A wire feeder rides on the elbow of a welding robot. It needs a stand between the elbow housing's flat roof and the sloped support that is welded on above. Datum: the roof, straight above the elbow axis, x forwards, y to the left.

- Roof: M5 threads at x = −120 and 116, y = ±44. Cables come up at x = 22, y = −8, and an earth screw sits at x = −30, y = 0. Keep both free.
- Support above: 108 mm wide, standing from x = −72 to 84, 42 mm above the roof.
- A gas valve, 34 × 22 × 30 mm, with two M4 threads 16 mm apart, hangs under cover at x = 142, y = −24.
- A cable and a gas hose leave on the left, at x = 60 and 142, each through a 22 mm grommet.

The feeder weighs about 7 kg, and its centre of mass lies about 170 mm above the roof; allow 3 g, so 200 N in any direction. 1,500 a year.

The stand has to be a table with room underneath, so I bend one 2 mm DC01 sheet into a low bridge, 314 mm long, 116 mm wide and 42 mm high. The top's flat is 108 mm between the bends, just what the support above needs.

The feet turn inwards. They take the four M5 screws within the stand's own width and end 34 mm from the middle, which leaves the cable hole and the earth screw free. The screws then lie under the top, so four 10 mm holes above them let the driver through.

The valve hangs from two holes in the top. The room inside is 40 mm high, 10 mm more than the valve. Two 22 mm holes in the left side take the grommets.

Pushed sideways with 200 N, each side bends with at most 100 × 42 N mm. Through the grommet holes that gives 4,200 / (270 × 2² / 6) = 23 MPa. The feet have more to bear: the push acts 170 mm above the roof, and so lifts one side with 200 × 170 / 114 = 300 N. Two screws hold that side's foot, 13 mm further in. With 25 mm of the foot working at each, it bends to 300 × 13 / (50 × 2² / 6) = 117 MPa, under the 140 MPa at which DC01 may begin to yield. The sheet is powder coated after welding.

CAD program (FreeCAD, mm):

```python
"""Feeder stand. The origin is on the elbow axis, so the roof lies at z = 230; x points forwards, y to the left."""

import FreeCAD as App
import Part
from FreeCAD import Vector

CLEARANCE = {3: 3.4, 4: 4.5, 5: 5.5, 6: 6.6, 8: 9, 10: 11, 12: 13.5}
ELBOW_TOP = 230
STAND_FROM, STAND_TO, STAND_HALF, STAND_TOP, STAND_T = -146, 168, 58, 272, 2
VALVE_AT, STAND_GROMMETS = (142, -24), (60, 142)


def grid(xs, ys):
    return [(x, y) for x in xs for y in ys]


def bar(half, bottom, top, radius=0.0):
    """A box along the whole stand, with its long edges rounded."""
    box = Part.makeBox(STAND_TO - STAND_FROM, 2 * half, top - bottom, Vector(STAND_FROM, -half, bottom))
    return box.makeFillet(radius, [e for e in box.Edges if e.BoundBox.XLength > 1]) if radius else box


def drill(points, d, bottom):
    """Upright holes through the sheet whose underside is at bottom."""
    return [Part.makeCylinder(d / 2, STAND_T + 2, Vector(x, y, bottom - 1)) for x, y in points]


STAND_SCREWS = grid((-120, 116), (-44, 44))
VALVE_SCREWS = [(VALVE_AT[0] + x, VALVE_AT[1]) for x in (-8, 8)]
STAND_MIDDLE = (ELBOW_TOP + STAND_TOP) / 2
STAND_GAP = 34  # from the middle to the edge of each foot

# The bent sheet, open between its feet
stand = bar(STAND_HALF, ELBOW_TOP, STAND_TOP, 2 * STAND_T)
stand = stand.cut(bar(STAND_HALF - STAND_T, ELBOW_TOP + STAND_T, STAND_TOP - STAND_T, STAND_T))
stand = stand.cut(bar(STAND_GAP, ELBOW_TOP - 1, ELBOW_TOP + 2 * STAND_T))

# Stand screws, valve screws, driver holes and grommets
holes = drill(STAND_SCREWS, CLEARANCE[5], ELBOW_TOP)
holes += drill(VALVE_SCREWS, CLEARANCE[4], STAND_TOP - STAND_T)
holes += drill(STAND_SCREWS, 10, STAND_TOP - STAND_T)
for x in STAND_GROMMETS:
    holes.append(Part.makeCylinder(22 / 2, STAND_T + 2, Vector(x, STAND_HALF - STAND_T - 1, STAND_MIDDLE), Vector(0, 1, 0)))

result = stand.cut(holes).removeSplitter()
Part.show(result)
```
